Three shafts run one inside the other in a robot's forearm. This gear drives the outermost and also supports the next one in. The datum is the face of the 6009 bearing against which the gear's front end bears; levels run backward from it.

The outer shaft, 45.01 mm across, reaches from 0 to 27.5, with a 4 x 4 x 16 key centred at 15. A 55 x 80 x 8 lip seal runs on the gear from 6 to 14. The inner shaft's 6006 bearing (30 x 55 x 13) lies from 31 to 44 and must be held both ways. Behind it, from 50 to 57, the gear carries a 40 x 62 x 7 seal. The next gear's teeth start at 59; its hub, 40 mm across, runs forward through this seal to the bearing at 44.

It meshes with a 34-tooth pinion, module 1.5, 76.5 mm away, whose face runs from 34 to 51. The step is 2:1; backlash 0.08 mm; 12 N m peak at 2,120 rpm. Grease lies behind the seals, and the forearm stays dry. 800 a year.

Wheel, bearing housing, seal seat and seal land all share one axis and 57 mm of length, so they are one piece of 16MnCr5.

There are 68 teeth on a 15 mm face, placed partly round the 6006 bearing, which saves length. The bearing sits in a 55 mm bore between a shoulder and a circlip. Behind it the bore opens to 62 mm for the inner seal.

The front hub is bored 44.97 mm, a 0.04 mm press on the shaft. The key alone could carry the torque: 12 N m at 22.5 mm is 533 N, or 30 MPa on its flank. Outside, the hub is ground to 55 mm for the outer seal, and its end is coned 1.5 mm over 4 mm to open the lip.

The blank is turned, broached, hobbed and case-hardened. Seats and seal land are ground here and the flanks by a gear maker, with each tooth 0.04 mm thin.

The model, in CadQuery:

```python
"""J4 gear. z runs forward along the forearm: the 6009's face, the brief's datum, is at z = 236, and a level in the brief is 236 - z."""

import math
import cadquery as cq

EDGE = 0.5  # lead-in on turned ends, and the break on cut edges that a hand meets
PRESS, DRIVEN = 0.01, 0.03  # interference: a bearing (k5, M6) or a pin (m6); a keyed gear that is pressed home against a shoulder
ELBOW_BACKLASH = 0.04  # off each tooth's thickness
HUB_LEAD = (1.5, 4)

MODULE, COUNT = 1.5, 68
TEETH_START, TEETH_END = 186, 201
PITCH_RADIUS = MODULE * COUNT / 2
TIP = MODULE * (COUNT + 2)

KEY_WIDTH, KEY_WAY = 4, 1.8  # DIN 6885 A; way: its depth in the hub
CIRCLIP_GROOVE = (58, 2.15)  # DIN 472 for a bore of 55: groove, its width

AT_6006, AT_6009 = 192, 236  # each outer ring lies between a shoulder and a circlip, each inner ring between a support ring and its gear
START = 179
SEAL_SEAT = (62, START, START + 7)  # behind each bearing a seal runs on the gear's ground hub
BORE = 45 - DRIVEN

# Turned steps (diameter, from, to) along z
OUTSIDE = [(72, START, TEETH_START), (TIP, TEETH_START, TEETH_END), (66, TEETH_END, AT_6006 + 19), (55, AT_6006 + 19, AT_6009)]
INSIDE = [SEAL_SEAT, (55 - PRESS, SEAL_SEAT[2], AT_6006 + 13), (BORE, AT_6006 + 13, AT_6009)]


def polar(radius, angle):
    return (radius * math.cos(math.radians(angle)), radius * math.sin(math.radians(angle)))


def stepped(steps, side, leads={}):
    """The profile (radius, level) of turned steps, outside (1) or inside (-1), with every free edge chamfered."""
    points = []
    for k, (d, start, end) in enumerate(steps):
        for level, inward, other in ((start, 1, k - 1), (end, -1, k + 1)):
            free = not 0 <= other < len(steps) or (d - steps[other][0]) * side > 0
            if free:
                across, along = leads.get((side, level), (EDGE, EDGE))
                points += [(d / 2 - side * across, level), (d / 2, level + inward * along)][::inward]
            else:
                points.append((d / 2, level))
    return points


def half_tooth(radius):
    """Half the angle that a 20 degree involute tooth takes at a radius."""
    pressure = math.radians(20)
    there = math.acos(min(1, PITCH_RADIUS * math.cos(pressure) / radius))
    return (math.pi * MODULE / 2 - ELBOW_BACKLASH) / 2 / PITCH_RADIUS + math.tan(pressure) - pressure - math.tan(there) + there


def flank():
    """Points (radius, half angle) from root to tip."""
    root, top = PITCH_RADIUS - 1.25 * MODULE, PITCH_RADIUS + 1.05 * MODULE
    radii = [root + (top - root) * k / 5 for k in range(6)]
    return [(q, math.degrees(half_tooth(q))) for q in radii]


def tooth_gaps():
    """The ring around the wheel's section, which has a tooth on +x."""
    points, step = flank(), 360 / COUNT
    section = cq.Workplane("XY", origin=(0, 0, TEETH_START)).circle(TIP / 2 + 1)
    for k in range(COUNT):
        rising = [polar(q, k * step - half) for q, half in points]
        falling = [polar(q, k * step + half) for q, half in reversed(points)]
        section = section.lineTo(*rising[0]) if k else section.moveTo(*rising[0])
        section = (
            section.spline(rising[1:], includeCurrent=True)
            .lineTo(*falling[0])
            .spline(falling[1:], includeCurrent=True)
        )
    return section.close().extrude(TEETH_END - TEETH_START)


blank = (
    cq.Workplane("XZ")
    .polyline([*stepped(OUTSIDE, 1, {(1, AT_6009): HUB_LEAD}), *reversed(stepped(INSIDE, -1))])
    .close()
    .revolve(360, (0, 0, 0), (0, 1, 0))
)

groove_d, groove_width = CIRCLIP_GROOVE
groove = cq.Workplane("XY", origin=(0, 0, AT_6006 - groove_width)).circle(groove_d / 2).extrude(groove_width)

keyway = cq.Workplane("XY", origin=(0, 0, START)).box(
    BORE / 2 + KEY_WAY, KEY_WIDTH, AT_6009 - START, centered=(False, True, False)
)

result = blank.cut(groove).cut(tooth_gaps()).cut(keyway)
```
